A tiny motor drives the lead screw of a model aircraft servo through one open gear stage, and this is the pinion on the motor's shaft. The shaft is 0.6 mm, knurled, and stands 2.3 mm out of the motor's nose; it bears only a few newtons of push when the pinion is fitted. The mating gear has 30 teeth of module 0.2, 20 degrees, profile shift −0.2 and 6.4 mm tip diameter, lies between 0.25 and 1.15 mm from the shaft's end, and runs at 4.0 mm centres that may vary from 3.97 to 4.12; stall torque is 0.1 N mm, speed up to 58,000 rpm, and 100,000 are needed a year.

Centres of 4.0 mm and a 30-tooth gear of module 0.2 leave 10 teeth. So few would be badly undercut, so I shift the profile by +0.2, which matches the gear's −0.2 and thickens the roots. The root circle is 1.48 mm, deep enough to leave 0.03 mm under the gear's tips at the closest centres.

I mould it in PA6: the tooth load is only 0.1 N, and nylon runs without oil. Teeth and bore come from the same mould half, so they run true to each other.

The pinion is 2.2 mm long against a 0.9 mm gear, so end play can't take it out of mesh, and it stays 0.1 mm off the motor's nose. Its bore grips over only about 0.6 mm, at 0.55 mm diameter, and is relieved to 0.7 mm behind that. This keeps the pressing force low. With ±0.03 mm on the bore, the loosest one still has 0.02 mm of interference. The tightest has 0.08 mm, which stretches the nylon by 15% at the bore. Dry from the mould it could split and would push harder on the shaft, so the pinions are conditioned in moist air before they are pressed on.

The part in CadQuery (millimetres):

```python
"""Pinion."""

from math import acos, copysign, cos, hypot, pi, radians, sin, tan
import cadquery as cq

LEAD_IN = 0.1
MODULE, PRESSURE_ANGLE, SHIFT = 0.2, 20, 0.2
PINION_TEETH = 10
PINION_ADDENDUM, PINION_DEDENDUM, PINION_BACKLASH = 1, 1.5, 0.01
PINION_L = 2.2
PINION_BORE = 0.55
PINION_GRIP, PINION_RELIEF = 0.7, 0.7  # a short grip keeps the pressing force within what the motor's shaft bears


def turned(outline):
    """A body of revolution from the corners of its half section."""
    return cq.Workplane("XZ").polyline(outline).close().revolve(360, (0, 0), (0, 1))


def bore(d, mouth, end, lead_in=LEAD_IN):
    """A hole along Z with a lead-in at its mouth."""
    r = d / 2
    return turned([(0, mouth), (r + lead_in, mouth), (r, mouth + copysign(lead_in, end - mouth)), (r, end), (0, end)])


def gear(teeth, shift, addendum, dedendum, backlash, length):
    """Involute teeth, one of them on +X."""
    pitch_r, alpha = MODULE * teeth / 2, radians(PRESSURE_ANGLE)
    base_r, tip_r, root_r = pitch_r * cos(alpha), pitch_r + MODULE * (addendum + shift), pitch_r - MODULE * (dedendum - shift)
    half = (MODULE * (pi / 2 + 2 * shift * tan(alpha)) - backlash) / (2 * pitch_r) + tan(alpha) - alpha

    def flank(r, side):
        roll = acos(min(base_r / r, 1))
        angle = side * (half - tan(roll) + roll)
        return r * cos(angle), r * sin(angle)

    start_r = max(base_r, root_r)
    radii = [start_r + (tip_r - start_r) * (k / 4) ** 1.5 for k in range(5)]
    tooth = (
        cq.Workplane("XY")
        .lineTo(*flank(start_r, -1))
        .spline([flank(r, -1) for r in radii[1:]], includeCurrent=True)
        .threePointArc((tip_r, 0), flank(tip_r, 1))
        .spline([flank(r, 1) for r in radii[-2::-1]], includeCurrent=True)
        .close()
        .extrude(length)
    )
    body = cq.Workplane("XY").circle(root_r).extrude(length)
    for k in range(teeth):
        body = body.union(tooth.rotate((0, 0, 0), (0, 0, 1), k * 360 / teeth))
    return (
        body.edges("|Z")
        .filter(lambda e: abs(hypot(e.Center().x, e.Center().y) - root_r) < 1e-4)
        .fillet(0.25 * MODULE)
    )


pinion = (
    gear(PINION_TEETH, SHIFT, PINION_ADDENDUM, PINION_DEDENDUM, PINION_BACKLASH, PINION_L)
    .cut(bore(PINION_RELIEF, PINION_L, PINION_GRIP))
    .cut(bore(PINION_BORE, PINION_GRIP, 0, (PINION_RELIEF - PINION_BORE) / 2))
)

result = pinion
```
